- Job: holds a rubber buffer that ends the swing of a robot's wheel bogie.
- Buffer: 20 mm across, 15 mm high, hanging below the lug on an M6 stud 8 mm long.
- Frame: a vertical rail 6 mm thick. Its near face is 15 mm from the stud's axis, and it can be pierced to locate the lug.
- Load: 1,400 N straight up the stud, when one wheel hangs free and the bogie leans on its buffer.
- The buffer's whole top face needs support.
- 4,000 a year, four to a robot.

This is a short cantilever: 1,400 N at 15 mm from the rail makes 21 N m at the root. A piece of S235, 28 mm wide and 8 mm thick, takes it at 70 MPa. The 8 mm also matches the stud, so the buffer screws straight into a tapped M6 hole with its full thread engaged.

I laser-cut it flat and weld it to the rail. A 16 mm wide tab enters a slot in the rail and fixes the height without a jig; it is 5 mm long, so it ends 1 mm inside the rail's far face. The shoulders beside the tab set the 15 mm reach. The plate runs 12 mm past the stud on the free side and so backs the whole 20 mm buffer. Tapping waits until after welding.

The model, in CadQuery:

```python
"""Stop lug. About its buffer's stud: y outward, to the tab in the side rail."""

import cadquery as cq

RAIL_Y = 174
RAIL_T = 6
BUFFER_Y = 159
LUG_T = 8
LUG_W = 28
LUG_TAB = 16

rail = RAIL_Y - BUFFER_Y
lug = (
    cq.Workplane("XY")
    .polyline([
        (-LUG_W / 2, -12),
        (LUG_W / 2, -12),
        (LUG_W / 2, rail),
        (LUG_TAB / 2, rail),
        (LUG_TAB / 2, rail + RAIL_T - 1),
        (-LUG_TAB / 2, rail + RAIL_T - 1),
        (-LUG_TAB / 2, rail),
        (-LUG_W / 2, rail),
    ])
    .close()
    .extrude(LUG_T)
    .edges("|Z").edges("<Y").fillet(5)
    .faces(">Z").workplane(origin=(0, 0, 0))
    .hole(6)  # M6
)

result = lug
```
